- Holds the first lens, a polarising cube and a wave plate of a laser beam expander in line, and can be rotated before it is locked.
- Datum: the cube's centre, on the beam axis; x forward with the beam.
- Housing: an 11.5 mm bore. An M3 set screw presses from one side at x 7.5.
- A 4 mm hole crosses the bore at x 0. One end is a light trap for the beam the cube throws sideways; through the other a pin must be able to turn this part.
- Lens: 6 mm across, rim 2.6 mm, flat face forward at x -3.5.
- Cube: 5 mm. Wave plate, 5 x 5 x 1 mm, cemented to its front.
- Room: forward to x 23. Behind, 6 kV metal begins at x -12.5; keep metal 6 mm away.
- Indoors; 200 a year.

Everything here shares one axis, so the cell is turned from brass, 11.46 mm across. The 0.04 mm of play lets it rotate in the bore without tilting noticeably.

From the front a 7.3 mm hole, 15 mm deep, takes the cube, whose diagonal is 7.07 mm, with the wave plate on it. From the rear a 6.1 mm recess, 2 mm deep, takes the lens. The 1 mm web between them is the seat for both: it puts the lens's flat face 3.5 mm from the cube's centre and passes the beam through a 4 mm hole.

A 3 mm cross hole at the cube's centre does two jobs. The unwanted light leaves through one side, and a pin in the other turns the cell. The length of 18 mm gives the set screw solid wall, 2.1 mm thick, and ends 7 mm short of the high-voltage metal.

The model, in CadQuery:

```python
"""Polariser cell. The front end is at z 0 and z runs rearward, against the beam; the cube's centre is at z 12.5."""

import cadquery as cq

PLAY, BOND = 0.04, 0.1  # on the diameter of running and of glued fits
CUBE = 5
BARREL_D = 11.5
LENS_SINK = 2
CELL_L, CELL_BORE, CELL_LENS_D, CELL_ROOM = 18, 4, 6, (7.3, 15)
CELL_CUBE = CELL_ROOM[1] - CUBE / 2
LIGHT_D = 3

part = (
    cq.Workplane("XY")
    .circle((BARREL_D - PLAY) / 2)
    .extrude(CELL_L)
    .faces(">Z")
    .workplane()
    .cboreHole(CELL_BORE, CELL_LENS_D + BOND, LENS_SINK)
    .faces("<Z")
    .workplane()
    .hole(*CELL_ROOM)
)

# the unwanted mode leaves on one side; a pin in the other turns the cell
light = (
    cq.Workplane("XZ", origin=(0, 0, CELL_CUBE))
    .circle(LIGHT_D / 2)
    .extrude(BARREL_D / 2, both=True)
)

result = part.cut(light)
```
